Background: a robot arm that lifts 10 kg has an upper arm made of two end fittings joined by one straight member. The member is to be designed.

- Length between the fittings' shoulders: 338 mm.
- Each fitting enters it with a round plug, 102.7 mm in diameter and 35 mm long. The shoulders outside are 110 mm in diameter, and the surface should run on flush.
- A 4 mm pin, 20 mm from each end, sets each fitting's angle. Both pins lie on one line along the member: any twist between them moves the tool.
- Cables run through the middle.
- Loads: 400 N m of bending, or 400 N m of twist. It should bend by less than 0.1°.
- Painted; 100 a year.

Stiffness settles this one. A 110 x 4 tube in 6061-T6 bends by 400 N m × 338 mm / EI, about 0.001 rad or 0.06°. An 80 x 4 tube would bend 2.7 times as far and miss the limit. The large bore passes the cables anyway.

Drawn tube isn't round enough for a bonded joint, so both ends are bored to 102.8 mm, 36 mm deep. That leaves 0.05 mm all round for epoxy and a 3.6 mm wall, which sees 13 MPa. The bond's shear is about 1.4 MPa from bending and 0.7 MPa from twist. A short taper leads from each seat to the raw bore, and the mouths are chamfered so that they don't scrape the epoxy off.

The two pin holes are 4.05 mm, a slip fit, and are reamed in one jig. So the jig, not the fitter, keeps the ends in line while the epoxy sets.

The part in FreeCAD (millimetres):

```python
"""Upper arm tube."""

import FreeCAD as App
import Part
from FreeCAD import Vector

LARGE_REACH, MEDIUM_REACH = 102, 89  # to the end of the branch
UPPER_ARM = 647
UPPER_TUBE, CONE_LENGTH, PLUG_LENGTH, PLUG_COLLAR = (110, 4), 115, 35, 3
TUBE_SKIM = 0.8
PIN_LENGTH = 10
PIN_HOLE = 4.05
PIN_IN, PIN_ANGLE = 20, 180  # from a tube's end, and round it
CHAMFER = 0.5


def tube_pins(tube, length):
    """Both lie on one line, so that the link has no twist."""
    pins = []
    for z in (PIN_IN, length - PIN_IN):
        pin = Part.makeCylinder(PIN_HOLE / 2, PIN_LENGTH + 1, Vector(tube[0] / 2 + 1, 0, z), Vector(-1, 0, 0))
        pin.rotate(Vector(0, 0, 0), Vector(0, 0, 1), PIN_ANGLE)
        pins.append(pin)
    return pins


UPPER_TUBE_LENGTH = UPPER_ARM - LARGE_REACH - CONE_LENGTH - MEDIUM_REACH - PLUG_COLLAR


def arm_tube_section(tube, length):
    outside = tube[0] / 2
    bore, deep = outside - tube[1], PLUG_LENGTH + 1
    seat = bore + TUBE_SKIM / 2
    corners = [
        (seat, CHAMFER),
        (seat + CHAMFER, 0),
        (outside, 0),
        (outside, length),
        (seat + CHAMFER, length),
        (seat, length - CHAMFER),
        (seat, length - deep),
        (bore, length - deep - 1),
        (bore, deep + 1),
        (seat, deep),
    ]
    points = [Vector(r, 0, z) for r, z in corners]
    return Part.Face(Part.makePolygon(points + points[:1]))


tube = UPPER_TUBE
length = UPPER_TUBE_LENGTH

part = arm_tube_section(tube, length).revolve(Vector(0, 0, 0), Vector(0, 0, 1), 360)
result = part.cut(tube_pins(tube, length))
Part.show(result)
```
